Where the plug-locking bolt of an outdoor car charger enters the socket, rain in the open socket must not follow it into the live housing, and this wiper closes that gap. The bolt, 4 × 7 mm in section, slides 4 mm up and down through the centre of a 4.5 × 7.5 mm window in the flat roof of the socket well, and only a 4 N spring returns it; seen from the window's centre, a microswitch stands 6 mm away across the narrow side, and with the bolt down its wider part begins 3 mm above the roof. We need 20,000 a year, for -30 to 50 °C.

A seal here must hug a moving bolt without holding it up against a 4 N spring. Soft closed-cell foam does that and soaks up hardly any water. The shape is flat, so it is cut on a steel-rule die from self-adhesive sheet and stuck over the window.

The opening is 3.4 × 6.4 mm, up to 0.3 mm smaller than the bolt on each side, so the foam presses on it all round. The outline is 10.4 × 13.4 mm. That leaves a band almost 3 mm wide bonded to the roof round the window, and still clears the microswitch by 0.8 mm. Between opening and edge the foam is 3.5 mm wide, enough to cut and handle without tearing. At 3 mm thick it fills the height under the bolt's wider part without lifting the bolt.

The model, in CadQuery:

```python
"""Bolt wiper. Z = 0 lies on the roof of the socket well; the window's centre is at X = 0, Y = 20.5."""

import cadquery as cq

FOAM_T = 3
BOLT_W = 4
BOLT_T = 5
BOLT_NOSE = 7
BOLT_Z = -21.5
WIPER_W = 3.2


def bolt_nose(grow):
    """Section of the bolt's nose, seen from above."""
    back = BOLT_T / 2 - BOLT_Z
    return (
        cq.Workplane("XY")
        .center(0, back - BOLT_NOSE / 2)
        .rect(BOLT_W + 2 * grow, BOLT_NOSE + 2 * grow)
    )


# self-adhesive; it hugs the bolt's nose and closes the window in the well
wiper = (
    bolt_nose(WIPER_W)
    .extrude(FOAM_T)
    .edges("|Z")
    .fillet(2)
    .cut(bolt_nose(-0.3).extrude(FOAM_T))
)

result = wiper
```
